We need a threaded anchor for an end cover. The cover is 6 mm thick and held by two M4 × 12 screws, one anchor for each.

Each anchor is welded to the flat face of a 30 mm wide stainless tube with a 3 mm wall, flush with the tube's end. The screw runs parallel to the tube, its axis 8 mm off that face. Behind the tube's end there are 24 mm of free depth before a bearing support.

The cover is rarely removed and only takes knocks. Fat and cleaning water get in. That makes 400 anchors a year.

The screw axis lies 8 mm off the tube, so a 16 mm square with the thread in its middle reaches the face exactly and can be welded any way round. There is no wrong orientation to watch for.

The screw has 12 − 6 = 6 mm left behind the cover. A 6 mm plate uses all of it and gives about eight turns of M4, enough for a cover. It takes a quarter of the free depth.

I laser-cut it from 304, the tube's own material, so the weld doesn't rust, then tap it. The corners have a 2 mm radius.

The part in build123d (millimetres):

```python
"""Beam lug."""

from build123d import *

CUT = Mode.SUBTRACT


def row(middle, pitch, count=2):
    return [middle + pitch * (k - (count - 1) / 2) for k in range(count)]


SLAB = 6
BASE = Pos(0, 0, 0)
LUG = 16


def outline(corners):
    """A sketch through corners (x, y) or (x, y, radius)."""
    with BuildSketch(mode=Mode.PRIVATE) as sketch:
        Polygon(*[c[:2] for c in corners], align=None)
        for x, y, radius in (c for c in corners if len(c) > 2 and c[2]):
            fillet(sketch.vertices().sort_by_distance((x, y, 0))[0], radius)
    return sketch.sketch


def rect(x0, x1, y0, y1, radius=0):
    return [(x0, y0, radius), (x1, y0, radius), (x1, y1, radius), (x0, y1, radius)]


def centred(width, length, radius=0, x=0, y=0):
    return rect(*row(x, width), *row(y, length), radius)


def pad(shape, along, start, end, mode=Mode.ADD):
    """Extrudes a sketch along "x" (drawn in y, z), "y" (in x, z), "z", or the z of a seat."""
    sketch = outline(shape) if isinstance(shape, list) else shape
    if isinstance(along, str):
        plane, sign = {"x": (Plane.YZ, 1), "y": (Plane.XZ, -1), "z": (Plane.XY, 1)}[along]
    else:
        plane, sign = Plane(along), 1
    extrude(sketch.moved(plane.offset(sign * start).location), amount=end - start, dir=plane.z_dir * sign, mode=mode)


def rod(d, start, end, seats=(BASE,), mode=Mode.ADD):
    with Locations(*[s * Pos(0, 0, (start + end) / 2) for s in seats]):
        Cylinder(d / 2, end - start, mode=mode)


def bore(d, start, end, seats=(BASE,)):
    rod(d, start, end, seats, CUT)


side = LUG
t = SLAB
thread = 4

with BuildPart() as piece:
    pad(centred(side, side, 2), "z", -t, 0)
    bore(thread, -t, 0)

result = piece.part
```
